Please design the conductor that leads the left phase of a 100 kVA oil-filled transformer from its heating winding up to its bushing.

Datum: the axis of the winding's tail, and an upright plane that the tail crosses.
- The tail is aluminium, 12 wide and 15 high, and points forward through the plane. Wound coils vary a little in height; the bushing does not follow.
- The bushing's M20 stem stands 21 mm to the left and 35 mm behind the plane. Its contact washer, 48 mm across, faces down 270 mm above the tail.
- From 88 to 118 mm up, a wooden cleat backs the conductor in the plane, and a cap presses on it from the front.
- A delta link lies 3 mm behind the plane on the same tail. The earthed tank wall is 40 mm in front.

It carries 650 A continuously, in oil of up to 84 °C (estimated). We need 300 a year.

The conductor must carry 650 A from a tail to a stem that is offset sideways and to the rear, and take up the coil's height error.

I cut it from 8 mm aluminium 1350 plate, which welds to the aluminium tail. At 50 mm wide it carries 650 / (50 x 8) = 1.6 A/mm². The 21 mm sideways offset is cut into the outline, so only one bend is needed.

That bend turns the top to the rear as a flag, with an inside radius of 12 mm. The strip runs straight again below it, so the bend line is square. The flag is 50 mm wide and ends 25 mm beyond the stem, enough for the 48 mm washer. Its 21 mm hole is drilled after bending, so the bend's error does not shift it.

The tail passes a window 12.4 wide and 20 high. This leaves 2.5 mm up and down to set the flag to the bushing's height before the tail is welded.

The model, in OpenSCAD:

```openscad
// Riser A.

$fn = 96;

BRIDGE_TOP = 140;
FOOT_H = 40;
BASE_T = 6;
BASE_Z = BRIDGE_TOP + FOOT_H;
TANK_Z = BASE_Z + BASE_T;
COVER_Z = 1035;
WELD_GAP = 0.2;  // on each side of the tail, which is welded in
SLOT_PLAY = 2.5;  // each way, along a slot
YOKE_H = 140;
LIMB_PITCH = 222;
WINDOW_H = 395;
LIMBS = [-LIMB_PITCH, 0, LIMB_PITCH];
BEARER_H = 18;
BUFFER_SEAT = 10;
BEARER_Z = TANK_Z + BUFFER_SEAT;
LOW_YOKE_Z = BEARER_Z + BEARER_H + YOKE_H / 2;
TOP_YOKE_Z = LOW_YOKE_Z + YOKE_H + WINDOW_H;
CORE_Z = (LOW_YOKE_Z + TOP_YOKE_Z) / 2;
LINER_T = 2;
COIL_H = 345;
LEAD_T = 8;
TAIL_W = 12;
TAIL_H = 15;
TAIL_RISE = COIL_H / 2 - 8;
RISER_Y = -150;
RISER_W = 50;
RISER_R = 12;
RISER_KNEES = [35, 195];
FLAG_END = 25;
BUSHING_Y = -115;
OUTPUT_X = [-243, -129, -15];
OUTPUT_SEAT = 12;
BIMETAL_WASHER = [21, 48, 2];  // copper side to the nut, aluminium side to the riser's brushed flag
RISER_SEAT = BIMETAL_WASHER[2];
LOWER_H = 30;
WASHER_T_20 = 3;
CLEAR_20 = 21;
eps = 0.01;

// Height of the lower face of the bushing's nut; the contact washer lies between it and the flag.
lower_seat = COVER_Z - LINER_T - LOWER_H - WASHER_T_20 - OUTPUT_SEAT;

function left_normal(a, b) = [a[1] - b[1], b[0] - a[0]] / norm(b - a);

// The polyline that runs at this distance to the left of another.
function beside(points, distance) =
    let (last = len(points) - 1,
         normals = [for (k = [0:last - 1]) left_normal(points[k], points[k + 1])])
    [for (k = [0:last])
        let (m = normals[max(k - 1, 0)], n = normals[min(k, last - 1)])
        points[k] + (m + n) * (distance / (1 + m * n))];

function reversed(points) = [for (k = [len(points) - 1:-1:0]) points[k]];

function arc(centre, r, start, end, steps = 24) =
    [for (k = [0:steps])
        let (a = start + (end - start) * k / steps)
        centre + r * [cos(a), sin(a)]];

phase = 0;

x = OUTPUT_X[phase] - LIMBS[phase];
top = lower_seat - RISER_SEAT - CORE_Z - TAIL_RISE;
stem = BUSHING_Y - RISER_Y;
neck = top - RISER_R - 2 * LEAD_T;
path = [[0, -RISER_W / 2], [0, RISER_KNEES[0]], [x, RISER_KNEES[1]], [x, neck]];

module strip() {
    rotate([90, 0, 0])
        linear_extrude(LEAD_T)
            polygon(concat(beside(path, -RISER_W / 2), reversed(beside(path, RISER_W / 2))));
}

// Bent flag, which runs down into the strip by eps.
module flag() {
    bend = [RISER_R, top - LEAD_T - RISER_R];
    translate([x - RISER_W / 2, 0, 0])
        rotate([90, 0, 90])
            linear_extrude(RISER_W)
                polygon(concat(
                    [[stem + FLAG_END, top]],
                    arc(bend, RISER_R + LEAD_T, 90, 180),
                    [[-LEAD_T, neck - eps], [0, neck - eps]],
                    arc(bend, RISER_R, 180, 90),
                    [[stem + FLAG_END, top - LEAD_T]]
                ));
}

difference() {
    union() {
        strip();
        flag();
    }
    // the flag is set to the bushing's height before this is welded
    cube([TAIL_W + 2 * WELD_GAP, 2 * LEAD_T + 2 * eps, TAIL_H + 2 * SLOT_PLAY], center = true);
    translate([x, stem, top - LEAD_T - eps])
        cylinder(d = CLEAR_20, h = LEAD_T + 2 * eps);
}
```
